We bolt cordless drills, still in their plastic housings, to the floor of a combat robot. This piece supports the housing's neck, so that the screws clamp on something solid.

Datum: the spindle axis, 26.95 mm above the floor. The neck is a rounded rectangle 46 high, centred on the axis, and reaches from -25 to +29 sideways, with corners of 20 radius. It is straight for 12 mm along the spindle. On the floor side a label recess, 0.5 deep, covers the first 4 mm of that length from -8 to +18. Two M4 screws come up through the floor at -18 and +22 into the neck's bosses, 5 mm from the start of that straight length. An end wall stands at -31.8.

A stalled drill twists with 8.5 N m, so one side presses down with about 213 N while the other pulls its screw. Two drills a robot, one robot a year.

The neck is straight for only 12 mm, so the saddle is a slice of 9.5 mm polycarbonate, centred on the screws. The cradle is a curve in the sheet's plane, and the router cuts it with the outline.

The cradle has to fit the neck closely, so that the screws pull the housing down on its bed and don't squeeze it out of shape. A play of 0.02 mm would do that on paper, but neither the router nor a moulded housing keeps to 0.02: each may be out by 0.1 or more, and a tight cradle pinches the neck before it is down. So the cradle is routed 0.3 mm tight all round, which leaves 0.1 to scrape even if both are out by 0.1 toward a loose fit. Each cradle is then scraped out to its own drill's neck, until the neck rests on the bed with the spindle 26.95 mm above the floor. Under the neck the router leaves 4.25 mm, of which 3.95 remain after scraping. The block is 60 mm wide and 20 high; its horns rise beside the neck and stop it shifting sideways.

The screws pass through 4.5 mm holes drilled from the floor side at mid-thickness, with 2.5 mm of plastic on each face. They are 40 mm apart, which sets the load: 8.5 / 0.040 = 213 N. The bed carries that in compression, over an area far larger than it needs. Under the label recess only 5.75 mm of its 9.5 bear, but even the flat 14 mm in the middle then sees less than 3 MPa.

The model, in build123d:

```python
"""Drill saddle. Cradles the drill's neck; +y points to the floor. x = 0 is the neck's middle, at +2 from the spindle axis"""

from build123d import *

MEDIUM = 9.5
THIN = 4.8
CLEAR = {3: 3.4, 4: 4.5, 5: 5.5}
SIDE_H = 63.5
BOX_H = SIDE_H - 2 * THIN
SHELL_ROWS = [(-67, 23, 21, 22), (-52, 26, 26, 24.5), (-37, 27, 34, 25.5), (-22, 27, 43, 25.5),
              (-7, 27, 46, 25.5), (8, 27, 40, 25.5), (23, 26, 32, 24.5), (38, 25, 29, 23)]
SHELL_FLAT = 3
NOSE_BOSSES = [(-18, 43), (22, 43)]
SADDLE_L, SADDLE_H, SADDLE_PLAY = 60, 20, -0.3  # routed tight, then scraped out to its own drill's neck
SADDLE_X = (SHELL_ROWS[-1][2] - SHELL_ROWS[-1][1]) / 2
SADDLE_SCREWS = [x - SADDLE_X for x, _ in NOSE_BOSSES]


def entering(at, outward):
    return Location(Plane(at, z_dir=outward))


_, top, handle, half = SHELL_ROWS[-1]
with BuildPart() as saddle:
    with BuildSketch():
        with Locations((0, (BOX_H - SADDLE_H) / 2)):
            Rectangle(SADDLE_L, SADDLE_H)
        RectangleRounded(top + handle + 2 * SADDLE_PLAY, 2 * (half + SADDLE_PLAY), half - SHELL_FLAT + SADDLE_PLAY, mode=Mode.SUBTRACT)
    extrude(amount=MEDIUM)
    with Locations(*[entering((x, BOX_H / 2, MEDIUM / 2), (0, 1, 0)) for x in SADDLE_SCREWS]):
        Hole(CLEAR[4] / 2)

result = saddle.part
```
